Each jaw of a pneumatic gripper carries a small target that an 8 mm inductive switch detects from above. Design that target. Radii are from the gripper's axis with the jaw closed, heights from the finger face.

- The jaw moves 6 mm outward. The switch stays at radius 32.4, pointing down.
- Pocket in the jaw's outer end: round-ended, 8.9 wide and 5.4 high, centred at height 13, floor at radius 25.5, open through the jaw's top at 15.2.
- The floor has an M2 thread 1.8 to one side of the centre.
- Above the jaw the housing leaves a way 6.8 wide, with its roof at height 17.
- One target must serve for "closed" or for "open", be set from outside with a hex key, and then lock.
- Dry workshop, greasy surroundings; 1,200 a year.

An inductive switch sees steel from furthest away, so the cam is free-cutting steel, milled on a carrier, faced off and nickel plated against rust.

Its body is 8.7 × 5.2 mm and slides in the pocket with 0.1 mm all round, which keeps it from turning. A nose 5.8 wide rises to height 16.7, 0.3 under the housing's roof. It is only 2 mm long, because it has to leave the switch within 6 mm of travel. With the outer face at radius 32 it lies under the switch when the jaw is closed. Set 3 mm further in, it arrives there when the jaw is open.

The body is 3.5 mm deep, which leaves exactly those 3 mm behind it. An M2 grub screw through the cam bears on the pocket's floor and sets the depth; a cap screw in a 4 mm counterbore pulls against it and locks both.

CAD program (CadQuery, mm):

```python
"""Switch cam. The origin is the middle of its outer face, at height 13; z points outward from the gripper's axis, y up from the finger face."""

import cadquery as cq

CLEARANCE = {2: 2.2, 2.5: 2.8, 3: 3.4, 4: 4.5, 5: 5.5, 6: 6.6}
CAM_W = 8.7
CAM_H = 5.2
CAM_L = 3.5
CAM_NOSE_W, CAM_NOSE_H, CAM_FILLET = 5.8, 3.7, 1.1
CAM_NOSE_L = 2  # with the outer face at radius 32 it lies under the switch when closed; set 3 further in, when open
CAM_SCREW_Y = -1.8
CAM_GRUB_Y = 1.9
CAM_SINK_D = 4
CAM_SINK = 1.6


nose = (
    cq.Workplane("XY")
    .slot2D(CAM_W, CAM_H)
    .extrude(-CAM_NOSE_L)
    .union(
        cq.Workplane("XY")
        .center(0, CAM_NOSE_H / 2)
        .rect(CAM_NOSE_W, CAM_NOSE_H)
        .extrude(-CAM_NOSE_L)
    )
    .edges("|Z")
    .edges(cq.selectors.BoxSelector((-CAM_W / 2, 0, -CAM_NOSE_L), (CAM_W / 2, CAM_H / 2, 0)))
    .fillet(CAM_FILLET)
)

cam = (
    cq.Workplane("XY")
    .slot2D(CAM_W, CAM_H)
    .extrude(-CAM_L)
    .union(nose)
    .faces(">Z")
    .workplane(origin=(0, 0, 0))
    .pushPoints([(CAM_SCREW_Y, 0)])
    .cboreHole(CLEARANCE[2], CAM_SINK_D, CAM_SINK)
    .faces(">Z")
    .workplane(origin=(0, 0, 0))
    .pushPoints([(CAM_GRUB_Y, 0)])
    .hole(2)  # M2
)

result = cam
```
